Seven cables and tubes, five of 5 mm and two of 4 mm, roll round a robot's elbow motor in one row 33 mm wide. This part turns with the motor through 260° and guides the inner side of the row, its lower leg and its U-turn. Lines must not climb over each other.

Heights run along the axis. The motor stands on a plate at −25: flange Ø82 with 60 mm flats up to −18, then a body within Ø72.2 up to 98. Its four M5 screws stand on Ø70 at the flange's corners, with heads Ø8.5 up to −13. The plate has two M3 threads on Ø84.2, at 60° and 240°. Plugs, 24 mm wide together, sit on the flat at 240°, between 60 and 90.

A fixed cup begins at 43, Ø91.3 inside, with its roof at 105.5. You go in through a Ø96.6 bore. The leg and U-turn use the arc from −95° to 123°; the row is tied at 135°. Make 300 a year.

The row needs a smooth core to roll on and a trough to lie in. Both come in one PA6 moulding with a straight pull; cables slide easily on nylon.

The core is a sleeve with a 1.2 mm wall, Ø78 at its floor and Ø76 at its top at 104, from 0.5° of draft. It clears the motor's body by just under 0.8 mm at the tightest.

The floor is at −11, and its underside, at −12.5, clears the motor's screw heads by 0.5 mm. From the floor an outer wall rises to 42, 1 mm below the cup, over the 218° that the cables use. The lane is 6.2 mm wide at the floor and 7.1 at the top, too narrow for two lines abreast. At Ø93.7 the trough passes the Ø96.6 bore.

Two hollow posts reach down beside the motor's flange to the plate, with the M3 heads sunk inside them. A way 28 mm wide, open at the top, admits the plugs. The tie passes a slot in the floor and a Ø4.5 hole, drilled afterwards because it lies across the pull.

CAD program (CadQuery, mm):

```python
"""J3 loop drum."""

import math
import cadquery as cq

SHUT_OFF = 3  # the lean of an edge along which a mould's halves shut on each other
SHUT_SLOPE = math.tan(math.radians(SHUT_OFF))
CLEAR = {3: 3.4, 4: 4.5, 5: 5.5, 6: 6.6}
SPOT = {3: 6, 4: 8, 5: 10}  # counterbores
MOVING_TIE, SOCKETS = 135, 240  # angles as seen from the side where the drum goes in
TROUGH, ARC = 14, 218  # the trough's middle and arc
FIRST = 2  # of the lines that it carries
ROOF, DRUM_D = 105.5, 78
PLATE_Z = 25
GUIDE_WALL = 1.5
DRUM_WALL = 1.2
GUIDE_DRAFT = 0.5
DRUM_FOOT = 2
LANE, LANE_FLOOR, TROUGH_TOP = 6.2, -11, 42  # the lane's width at its floor
PLUG_WAY = (28, 10)
DRUM_SCREW = 3
DRUM_SPOT = SPOT[3]
LINE, AIR_TUBE = 5, 4
LINES = (LINE, LINE, LINE, LINE, AIR_TUBE, LINE, LINE, LINE, AIR_TUBE)
TIE = (3.6, 1.2)
TIE_SLOT = (2, 5)
TIE_HOLE = 4.5


def polar(r, angle):
    return r * math.cos(math.radians(angle)), r * math.sin(math.radians(angle))


def ring(count, pcd, start=0):
    return [polar(pcd / 2, start + 360 * k / count) for k in range(count)]


def turned(points):
    """The solid that a profile of (radius, z) gives about z."""
    return cq.Workplane("XZ").polyline(points).close().revolve(360, (0, 0, 0), (0, 1, 0))


def lean(height):
    return height * math.tan(math.radians(GUIDE_DRAFT))


def post(d, low, high, at):
    """Round posts from one height down to another, with draft; they are d across at the height high."""
    cone = cq.Solid.makeCone(d / 2 + lean(low - high), d / 2, low - high, dir=cq.Vector(0, 0, -1))
    return cq.Workplane("XY", origin=(0, 0, low)).pushPoints(at).eachpoint(lambda loc: cone.moved(loc), True)


# The band's width; the drum's top, and its outside and its trough's inside at the floor
wide = sum(LINES[FIRST:])
top = ROOF - GUIDE_WALL
drum = DRUM_D / 2
trough = DRUM_D / 2 + LANE


def drum_r(z):
    return drum - lean(z - LANE_FLOOR)


def opening(angle, wide, root, mouth):
    """A way through a round wall, which widens toward the wall's edge."""
    flare = abs(mouth - root) * SHUT_SLOPE
    side = (
        cq.Sketch()
        .polygon([(wide / 2, root), (wide / 2 + flare, mouth), (-wide / 2 - flare, mouth), (-wide / 2, root), (wide / 2, root)])
        .vertices("<Y")
        .fillet(5)
    )
    return cq.Workplane("YZ", origin=(20, 0, 0)).placeSketch(side).extrude(60).rotate((0, 0, 0), (0, 0, 1), angle)


def tie_slot(angle, z, r, wide):
    """Outward from that radius."""
    return (
        cq.Workplane("XY")
        .box(wide, TIE_SLOT[1], 2 * GUIDE_WALL)
        .translate((r + wide / 2, 0, z))
        .rotate((0, 0, 0), (0, 0, 1), angle)
    )


def tie_hole():
    """The tie goes round the band and the wall that it lies on: through the drum's floor, and back through a hole beside the band's inner edge."""
    drum_z = LANE_FLOOR + wide + TIE[1] / 2
    return (
        cq.Workplane("YZ", origin=(drum_r(drum_z), 0, drum_z))
        .circle(TIE_HOLE / 2)
        .extrude(-2 * GUIDE_WALL)
        .rotate((0, 0, 0), (0, 0, 1), MOVING_TIE)
    )


def drum_hollow():
    under, inside = LANE_FLOOR - GUIDE_WALL, drum - DRUM_WALL
    return turned([(0, under), (inside + lean(GUIDE_WALL), under), (inside - lean(top - LANE_FLOOR), top), (0, top)])


def trough_gap():
    """The sector that the trough leaves open; it narrows toward the floor."""
    sector = [(0, 0), *[polar(2 * trough, TROUGH + 180 + k * (180 - ARC / 2)) for k in (-1, 0, 1)]]
    return cq.Workplane("XY", origin=(0, 0, TROUGH_TOP)).polyline(sector).close().extrude(LANE_FLOOR - TROUGH_TOP, taper=SHUT_OFF)


def moulded_drum():
    """It rounds off the motor and stands on the motor plate; its trough holds the leg that turns with the motor, and the U-turn wherever that rolls."""
    under, rim, flare = LANE_FLOOR - GUIDE_WALL, trough + DRUM_WALL, lean(TROUGH_TOP - LANE_FLOOR)
    screws = ring(2, DRUM_D + LANE, SOCKETS)  # in the middle of the lane, one of them over the motor's sockets
    wall = turned([(trough, LANE_FLOOR), (rim, LANE_FLOOR), (rim + flare, TROUGH_TOP), (trough + flare, TROUGH_TOP)])
    body = turned([(0, under), (rim - lean(GUIDE_WALL), under), (rim, LANE_FLOOR), (drum, LANE_FLOOR), (drum_r(top), top), (0, top)])
    screw_holes = cq.Workplane("XY", origin=(0, 0, -PLATE_Z)).pushPoints(screws).circle(CLEAR[DRUM_SCREW] / 2).extrude(DRUM_FOOT)
    return (
        wall.cut(trough_gap())
        .union(body)
        .union(post(DRUM_SPOT + 2 * DRUM_WALL, under, -PLATE_Z, screws))
        .cut(drum_hollow())
        .cut(post(DRUM_SPOT, LANE_FLOOR, DRUM_FOOT - PLATE_Z, screws))
        .cut(screw_holes)
        .cut(opening(SOCKETS, *PLUG_WAY, top + 1))
        .cut(tie_slot(MOVING_TIE, LANE_FLOOR - GUIDE_WALL / 2, drum + LINE - 0.2, LANE))
    )


result = moulded_drum().cut(tie_hole())
```
